This part joins two covers into a 40.7 x 20 servo case, meeting them at z 6.8 and 27.6, with 2 mm screws at x ±18.1, y ±7.6 (sizes in mm from the base's centre; axes on y 0). From below it takes, with faces at z 20, a 16 motor at x −10.7 with a 5 boss and a 1.6 locating hole at x −15.5, and a 12 x 5 potentiometer at x 10.4 with a 3 shaft, a 1 x 2 key at x 14.8 and a screw at x 2.6; a board, top z 3.6; and a 7.4 wide cable boot at the +x wall. Above, it carries a 2 mm gear pin at x −1.1, a 1.5 mm pin over the motor's pinion (top z 23.9), and a 5 mm bearing bore at x 10.4, z 23.2. A 16.7 mm wheel, z 21.6 to 22.7, joins first pin and pinion. The gear on the 1.5 mm pin is a bell over the pinion, with a 7.4 mouth at z 23.2 and a hub that starts at z 28.9. The output's 40° lug, radius 5 to 7.2 and z 23.2 to 25.5 under a 17.2 mm wheel, must stop 139° either side of −x at 0.64 N m. Yearly need: 300,000.

Parts arrive from both sides, so the case is a tube with a 1.2 mm deck across it. At 300,000 a year it is injection moulded in ABS, with 0.5° of draft outside and cores from above and below.

The difficult spot is the motor axis, where a fixed pin must stand over a turning pinion. A hood 6.8 mm across bridges the pinion and is cut open toward the wheel. Its boss has a flat, so the wheel can be slid in sideways before its pin is fitted. Both pin seats are 0.02 mm under size and grip by press fit.

A pocket 5 mm deep and a 1.55 mm peg locate the motor and set its angle. The bearing sits on a hollow spigot that lets the potentiometer's shaft through, and a 1.2 mm rib ties the spigot to the side walls.

The stop is a block on the end wall spanning ±21°: 180 − 20 − 21 = 139°. It is cored to avoid a thick lump. Lips 0.6 mm high locate both covers.

CAD program (build123d, mm):

```python
"""Middle case."""

import math
from build123d import *

LENGTH, WIDTH, CORNER_R = 40.7, 20.0, 1.0
LOWER_SEAM = 6.8
UPPER_SEAM = 27.6
EDGE_R = 0.4
WALL, COVER_WALL, RIB, INSIDE_R = 1.2, 1.1, 1.0, 0.3
DRAFT, CORE_DRAFT, BOSS_DRAFT, LIP_DRAFT = 0.5, 0.6, 1.0, 3.0
LEAD_IN, FINE_LEAD_IN = 0.3, 0.15
INTO_WALL = 0.3  # ribs and bosses run this far into the wall that carries them
LIP_H = 0.6
LIP_INSET = 0.65
LIP_X = 15.5
LIP_Y = 5.0
SEAM_TAPER = (UPPER_SEAM - LOWER_SEAM) * math.tan(math.radians(DRAFT))
LOWER_LENGTH, LOWER_WIDTH = LENGTH - 2 * SEAM_TAPER, WIDTH - 2 * SEAM_TAPER
PUSH_FIT = 0.02
SLIP_FIT = 0.02
SEAT_PLAY = 0.1
SCREW_X = 18.1
SCREW_Y = 7.6
SCREW_WAIST = 2.2
SCREW_CLEAR = 2.4
SCREW_PILOT = 1.7
CORNER_BOSS_R = 2.1
SCREWS = [(sx * SCREW_X, sy * SCREW_Y) for sx in (-1, 1) for sy in (-1, 1)]
STAGE_1 = dict(module=0.3, pinion=9, wheel=55, pinion_shift=0.45, wheel_shift=-0.6, face=1.1)
STAGE_2 = dict(module=0.3, pinion=12, wheel=51, pinion_shift=0.45, wheel_shift=-0.14, face=1.8)
STAGE_4 = dict(module=0.6, pinion=11, wheel=27, pinion_shift=0.25, wheel_shift=-0.2, face=6.0)
PIN_CENTRES = 9.6
OUTPUT_CENTRES = 11.5
TOOTH = {"pinion": (0.9, -1.0, -1.25), "wheel": (1.0, -0.7, -1.15)}
OUTPUT_X = 10.4
CENTRE_X = OUTPUT_X - OUTPUT_CENTRES
MOTOR_X = CENTRE_X - PIN_CENTRES
TRAVEL, OVERTRAVEL = 270, 4  # the controller measures both stops once, and stays this far inside them
DECK, GEAR_GAP, CASE_GAP = 21.2, 0.5, 0.4  # gaps between two gears, and between a gear and what stands still
END_PLAY, STACK_PLAY = 0.1, 0.2  # at each thrust face, and across the lower seam
DECK_UNDER = DECK - WALL
GEAR_1_Z = DECK + CASE_GAP
GEAR_2_Z = GEAR_1_Z + STAGE_1["face"] + GEAR_GAP
GEAR_3_Z = GEAR_2_Z + STAGE_2["face"] + GEAR_GAP
OUTPUT_TEETH_Z = GEAR_3_Z
HUB_2_Z, HUB_2_D = 28.9, 3.5
CENTRE_PIN = dict(d=2.0, length=19.8, z=18.3, boss=4.4)
OUTER_PIN = dict(d=1.5, length=11.8, z=26.1, boss=3.0)
LOWER_BEARING = dict(bore=5.0, outside=8.0, width=2.5, inner=5.8, outer=7.2)  # MR85ZZ
LOWER_BEARING_Z = GEAR_2_Z
SPIGOT_RIB_T, SPIGOT_RIB_H = 1.2, LOWER_BEARING_Z - CASE_GAP - DECK
SHOULDER_CUT = 1.5  # the spigot's shoulder ends this far from its axis, and lets gear 1 past
SPIGOT_TOP = LOWER_BEARING_Z + LOWER_BEARING["width"]
LUG_ANGLE = 40
STOP_R, STOP_CORE_W, WHEEL_CLEAR = 5.3, 2.2, 0.3
STOP_ANGLE = 180 - TRAVEL / 2 - OVERTRAVEL - LUG_ANGLE / 2
MOTOR_D = 16.0
MOTOR_L = 16.0
MOTOR_FACE = DECK_UNDER
MOTOR_BOSS_D = 5.0
FOOT_H = 0.4
KEY_X = -4.8
KEY_D = 1.55
KEY_H = 1.0
POCKET_DEPTH, POCKET_END_X, POCKET_R = 5.0, -5.1, 0.7
HOOD_D, HOOD_ROOM_TOP, HOOD_CLEAR = 6.8, 24.3, 0.3
HOOD_BOSS_FLAT = 1.5
MOTOR_BACK = MOTOR_FACE - MOTOR_L
POT_D, POT_H, POT_RING_H = 12.0, 5.0, 3.0
POT_BORE = 3.3
PEG_R = 4.4
PEG_L = 1.0
PEG_W = 2.0
POT_SCREW_R = 7.8
POT_BOSS_D = 4.0
POT_PILOT_DEPTH = 5.5
POT_PINCH = 0.1
POT_BACK, POT_SCREW_X = DECK_UNDER - POT_H, OUTPUT_X - POT_SCREW_R
BOARD_RIB_X = 4.5
BOARD_RIB_Y = 7.1
BOARD_FACE = MOTOR_BACK - FOOT_H
BOOT_FLANGE_T = 1.0
BOOT_GAP_W = 5.8
BOOT_GROOVE = 1.3
BOOT_FLARE = 0.5
FORK_Y, FORK_TIP = 3.45, 4.0  # two ribs pinch the inner flange, and hold the boot until the cover is on
BOOT_X = LOWER_LENGTH / 2
BOOT_BACK = -BOOT_GROOVE - BOOT_FLANGE_T
BOTTOM = (Align.CENTER, Align.CENTER, Align.MIN)


def level(z):
    """A sketch plane at height z that faces up."""
    return Plane.XY.offset(z)


def under(z):
    """A sketch plane at height z that faces down."""
    return Plane(origin=(0, 0, z), x_dir=(1, 0, 0), z_dir=(0, 0, -1))


def polar(radius, degrees):
    return radius * math.cos(math.radians(degrees)), radius * math.sin(math.radians(degrees))


def edges_at(part, z):
    return part.edges().filter_by_position(Axis.Z, z - 0.001, z + 0.001).filter_by(lambda e: e.bounding_box().size.Z < 0.001)


def lean(height, degrees):
    """How far a drafted wall moves in over its height."""
    return height * math.tan(math.radians(degrees))


def drafted(plane, outline, amount, angle, end_r=0.0):
    """An outline extruded from a plane, with draft so that it narrows away from there, and its far edges rounded."""
    with BuildPart(mode=Mode.PRIVATE) as body:
        with BuildSketch(plane):
            add(outline)
        extrude(amount=amount)
        draft(body.faces().filter_by(lambda f: abs(f.normal_at().dot(plane.z_dir)) < 0.5), plane, angle)
        if end_r:
            fillet(body.faces().sort_by(Axis(plane.origin, plane.z_dir))[-1].edges(), end_r)
    return body.part


def disc(x, diameter):
    """A circle on the X axis."""
    with BuildSketch(mode=Mode.PRIVATE) as sketch:
        with Locations((x, 0)):
            Circle(diameter / 2)
    return sketch.sketch


def strip(x0, x1, width):
    """A rectangle from x0 to x1, centred on the X axis."""
    with BuildSketch(mode=Mode.PRIVATE) as sketch:
        with Locations(((x0 + x1) / 2, 0)):
            Rectangle(x1 - x0, width)
    return sketch.sketch


def corner_pads(radius):
    """Four pads, round about the case screws on their inner side, that reach out past the case."""
    with BuildSketch(mode=Mode.PRIVATE) as sketch:
        with GridLocations(2 * (SCREW_X + radius), 2 * (SCREW_Y + radius), 2, 2):
            RectangleRounded(4 * radius, 4 * radius, radius)
    return sketch.sketch


def room(length, width, boss_r):
    """The inside of a case part, between its four screw bosses."""
    with BuildSketch(mode=Mode.PRIVATE) as sketch:
        Rectangle(length, width)
        add(corner_pads(boss_r), mode=Mode.SUBTRACT)
        fillet(vertices().filter_by(lambda v: max(abs(v.X) - length / 2, abs(v.Y) - width / 2) > -0.001), 2 * INSIDE_R)
    return sketch.sketch


def lap(length, width, play=0.0, end_play=0.0):
    """The outline of the locating lips along the four walls, or with play that of their rebate."""
    with BuildSketch(mode=Mode.PRIVATE) as sketch:
        Rectangle(length - 2 * (LIP_INSET - play), 2 * (LIP_Y + end_play))
        Rectangle(2 * (LIP_X + end_play), width - 2 * (LIP_INSET - play))
    return sketch.sketch


def tooth_radii(stage, member):
    """The radii of the tip, of the start of the root fillet and of the root."""
    return [stage["module"] * (stage[member] / 2 + stage[f"{member}_shift"] + height) for height in TOOTH[member]]


def tip_radius(stage, member):
    return tooth_radii(stage, member)[0]


def lead_in(x, y, z, diameter, way, size=LEAD_IN):
    """The 45 degree mouth of a hole that runs from z upward (way 1) or downward (way -1)."""
    with BuildPart(mode=Mode.PRIVATE) as mouth:
        with Locations(Plane(origin=(x, y, z), z_dir=(0, 0, way))):
            Cone(diameter / 2 + size, diameter / 2 - size, 2 * size, align=BOTTOM)
    return mouth.part


def rib_pair(x0, x1, y0, y1):
    """Two rectangles, one on each side of the X axis."""
    with BuildSketch(mode=Mode.PRIVATE) as sketch:
        with Locations([((x0 + x1) / 2, side * (y0 + y1) / 2) for side in (1, -1)]):
            Rectangle(x1 - x0, y1 - y0)
    return sketch.sketch


def hood_room():
    """The straight pilot hole for the motor's front boss, which runs on into the hood over the pinion."""
    with BuildPart(mode=Mode.PRIVATE) as hole:
        with BuildSketch(level(MOTOR_FACE)):
            add(disc(MOTOR_X, MOTOR_BOSS_D + SLIP_FIT))
        extrude(amount=WALL)
        add(drafted(level(DECK), disc(MOTOR_X, MOTOR_BOSS_D + SLIP_FIT), HOOD_ROOM_TOP - DECK, BOSS_DRAFT))
    return hole.part


mouth, rim, waist = LOWER_SEAM - LIP_H, UPPER_SEAM + LIP_H, (LOWER_SEAM + UPPER_SEAM) / 2
inner_length, inner_width = LOWER_LENGTH - 2 * WALL, LOWER_WIDTH - 2 * WALL
gear_length, gear_width = LENGTH - 2 * COVER_WALL, WIDTH - 2 * COVER_WALL
pocket_z, pocket_d = MOTOR_FACE - POCKET_DEPTH, MOTOR_D + SEAT_PLAY + 2 * lean(POCKET_DEPTH, CORE_DRAFT)
pot_seat_d = POT_D + SEAT_PLAY + 2 * lean(POT_H, CORE_DRAFT)
thrust_top, pin_boss_top, stop_top = GEAR_1_Z - END_PLAY, HUB_2_Z - END_PLAY, OUTPUT_TEETH_Z - CASE_GAP
with BuildPart() as case:
    # walls, with locating lips at each seam
    with BuildSketch(under(UPPER_SEAM)):
        RectangleRounded(LENGTH, WIDTH, CORNER_R)
    extrude(amount=UPPER_SEAM - LOWER_SEAM, taper=DRAFT)
    add(drafted(level(UPPER_SEAM), lap(LENGTH, WIDTH), LIP_H, LIP_DRAFT))
    add(drafted(under(LOWER_SEAM), lap(LOWER_LENGTH, LOWER_WIDTH), LIP_H, LIP_DRAFT))
    # rooms under and over the deck, the screw bosses eased round the output gear, and the gap for the boot
    add(drafted(level(mouth), room(inner_length, inner_width, CORNER_BOSS_R), DECK_UNDER - mouth, CORE_DRAFT, INSIDE_R), mode=Mode.SUBTRACT)
    add(drafted(under(rim), room(gear_length, gear_width, CORNER_BOSS_R), rim - DECK, CORE_DRAFT, INSIDE_R), mode=Mode.SUBTRACT)
    add(drafted(under(rim), disc(OUTPUT_X, 2 * (tip_radius(STAGE_4, "wheel") + WHEEL_CLEAR)), rim - stop_top, CORE_DRAFT), mode=Mode.SUBTRACT)
    with BuildSketch(under(LOWER_SEAM)):
        add(strip(SCREW_X, LENGTH, BOOT_GAP_W + 2 * BOOT_FLARE))
    extrude(amount=LIP_H, mode=Mode.SUBTRACT)
    # motor pocket, with the foot of the centre pin beside it
    with BuildPart():
        with BuildSketch(under(DECK_UNDER)):
            add(disc(MOTOR_X, MOTOR_D + 2 * WALL))
            add(strip(-LENGTH / 2, POCKET_END_X, WIDTH))
            Rectangle(inner_length + 2 * INTO_WALL, inner_width + 2 * INTO_WALL, mode=Mode.INTERSECT)
        extrude(amount=DECK_UNDER - pocket_z, taper=BOSS_DRAFT)
        add(drafted(under(DECK_UNDER), disc(CENTRE_X, CENTRE_PIN["boss"]), DECK_UNDER - CENTRE_PIN["z"] + RIB, BOSS_DRAFT))
        add(drafted(level(pocket_z), disc(MOTOR_X, pocket_d), POCKET_DEPTH, CORE_DRAFT, POCKET_R), mode=Mode.SUBTRACT)
        add(lead_in(MOTOR_X, 0, pocket_z, pocket_d, 1), mode=Mode.SUBTRACT)
    # the peg that keys the motor
    add(drafted(under(MOTOR_FACE), disc(MOTOR_X + KEY_X, KEY_D), KEY_H, CORE_DRAFT, EDGE_R))
    # hood over the motor pinion, open toward gear 1; it carries the outer pin
    with BuildSketch(level(DECK)):
        add(disc(MOTOR_X, HOOD_D))
        add(disc(CENTRE_X, 2 * (tip_radius(STAGE_1, "wheel") + HOOD_CLEAR)), mode=Mode.SUBTRACT)
    extrude(amount=HOOD_ROOM_TOP + WALL - DECK, taper=CORE_DRAFT)
    with BuildSketch(level(HOOD_ROOM_TOP)):
        add(disc(MOTOR_X, HUB_2_D))
        add(strip(MOTOR_X + HOOD_BOSS_FLAT, CENTRE_X, HOOD_D), mode=Mode.SUBTRACT)
    extrude(amount=pin_boss_top - HOOD_ROOM_TOP, taper=CORE_DRAFT)
    add(hood_room(), mode=Mode.SUBTRACT)
    add(lead_in(MOTOR_X, 0, MOTOR_FACE, MOTOR_BOSS_D + SLIP_FIT, 1), mode=Mode.SUBTRACT)
    # boss of the centre pin, on which gear 1 turns, and the blind seats that grip both pins
    with BuildSketch(level(DECK)):
        add(disc(CENTRE_X, CENTRE_PIN["boss"]))
    extrude(amount=thrust_top - DECK)
    for x, pin, top in ((CENTRE_X, CENTRE_PIN, thrust_top), (MOTOR_X, OUTER_PIN, pin_boss_top)):
        with Locations((x, 0, top)):
            Hole((pin["d"] - PUSH_FIT) / 2, top - pin["z"])
        add(lead_in(x, 0, top, pin["d"] - PUSH_FIT, -1), mode=Mode.SUBTRACT)
    # spigot and shoulder for the lower bearing, tied to the walls by a rib
    with BuildSketch(level(DECK)):
        add(disc(OUTPUT_X, LOWER_BEARING["bore"] + PUSH_FIT))
    extrude(amount=SPIGOT_TOP - DECK)
    chamfer(edges_at(case, SPIGOT_TOP), LEAD_IN)
    with BuildSketch(level(DECK)):
        add(disc(OUTPUT_X, LOWER_BEARING["inner"]))
        add(strip(OUTPUT_X - SHOULDER_CUT, LENGTH, WIDTH), mode=Mode.INTERSECT)
    extrude(amount=LOWER_BEARING_Z - DECK, taper=CORE_DRAFT)
    with BuildSketch(level(DECK)):
        add(strip(OUTPUT_X - SPIGOT_RIB_T / 2, OUTPUT_X + SPIGOT_RIB_T / 2, gear_width + 2 * INTO_WALL))
    extrude(amount=SPIGOT_RIB_H, taper=BOSS_DRAFT)
    # cored block on the end wall, whose two sides stop the output gear's lug
    with BuildSketch(level(DECK)):
        with Locations((OUTPUT_X, 0)):
            Polygon((0, 0), polar(WIDTH, -STOP_ANGLE), polar(WIDTH, STOP_ANGLE), align=None)
        add(strip(OUTPUT_X, gear_length / 2 + INTO_WALL, WIDTH), mode=Mode.INTERSECT)
        add(disc(OUTPUT_X, 2 * STOP_R), mode=Mode.SUBTRACT)
        add(strip(OUTPUT_X + STOP_R + WALL, LENGTH, STOP_CORE_W), mode=Mode.SUBTRACT)
    extrude(amount=stop_top - DECK, taper=CORE_DRAFT)
    # potentiometer seat, its screw boss, shaft hole and key window
    add(drafted(under(DECK_UNDER), disc(OUTPUT_X, POT_D + 2 * COVER_WALL), POT_RING_H, BOSS_DRAFT))
    add(drafted(under(DECK_UNDER), disc(POT_SCREW_X, POT_BOSS_D), POT_H - POT_PINCH, BOSS_DRAFT))
    add(drafted(level(POT_BACK), disc(OUTPUT_X, pot_seat_d), POT_H, CORE_DRAFT, INSIDE_R), mode=Mode.SUBTRACT)
    add(drafted(level(POT_BACK), disc(POT_SCREW_X, SCREW_PILOT), POT_PILOT_DEPTH, CORE_DRAFT), mode=Mode.SUBTRACT)
    add(lead_in(POT_SCREW_X, 0, POT_BACK + POT_PINCH, SCREW_PILOT, 1, FINE_LEAD_IN), mode=Mode.SUBTRACT)
    add(drafted(level(DECK_UNDER), disc(OUTPUT_X, POT_BORE), SPIGOT_TOP - DECK_UNDER, CORE_DRAFT), mode=Mode.SUBTRACT)
    add(lead_in(OUTPUT_X, 0, DECK_UNDER, POT_BORE, 1), mode=Mode.SUBTRACT)
    with BuildSketch(level(DECK_UNDER)):
        with Locations((OUTPUT_X + PEG_R, 0)):
            Rectangle(PEG_L + 2 * SEAT_PLAY, PEG_W + SEAT_PLAY)
    extrude(amount=WALL, mode=Mode.SUBTRACT)
    # ribs that the board lies on, and the fork that holds the boot; both reach down into the bottom cover
    with BuildPart() as ribs:
        with BuildSketch(under(DECK_UNDER)):
            add(rib_pair(BOARD_RIB_X - WALL / 2, BOARD_RIB_X + WALL / 2, BOARD_RIB_Y, inner_width / 2 + INTO_WALL))
        extrude(amount=DECK_UNDER - BOARD_FACE, taper=DRAFT)
        with BuildSketch(under(DECK_UNDER)):
            add(rib_pair(BOOT_X + BOOT_BACK - INTO_WALL, inner_length / 2 + INTO_WALL, FORK_Y, FORK_Y + WALL))
        extrude(amount=DECK_UNDER - FORK_TIP, taper=DRAFT)
        chamfer(edges_at(ribs, FORK_TIP).filter_by(Axis.X).sort_by(Axis.Y)[1:3], LEAD_IN)
        with BuildSketch(under(mouth)):
            Rectangle(LENGTH, WIDTH)
            Rectangle(inner_length - 2 * STACK_PLAY, inner_width - 2 * STACK_PLAY, mode=Mode.SUBTRACT)
        extrude(amount=mouth, mode=Mode.SUBTRACT)
    # screw holes, cored from both ends
    with Locations([plane * Pos(x, y) for plane in (level(waist), under(waist)) for x, y in SCREWS]):
        Cone(SCREW_WAIST / 2, SCREW_CLEAR / 2, UPPER_SEAM - waist, align=BOTTOM, mode=Mode.SUBTRACT)

result = case.part
```
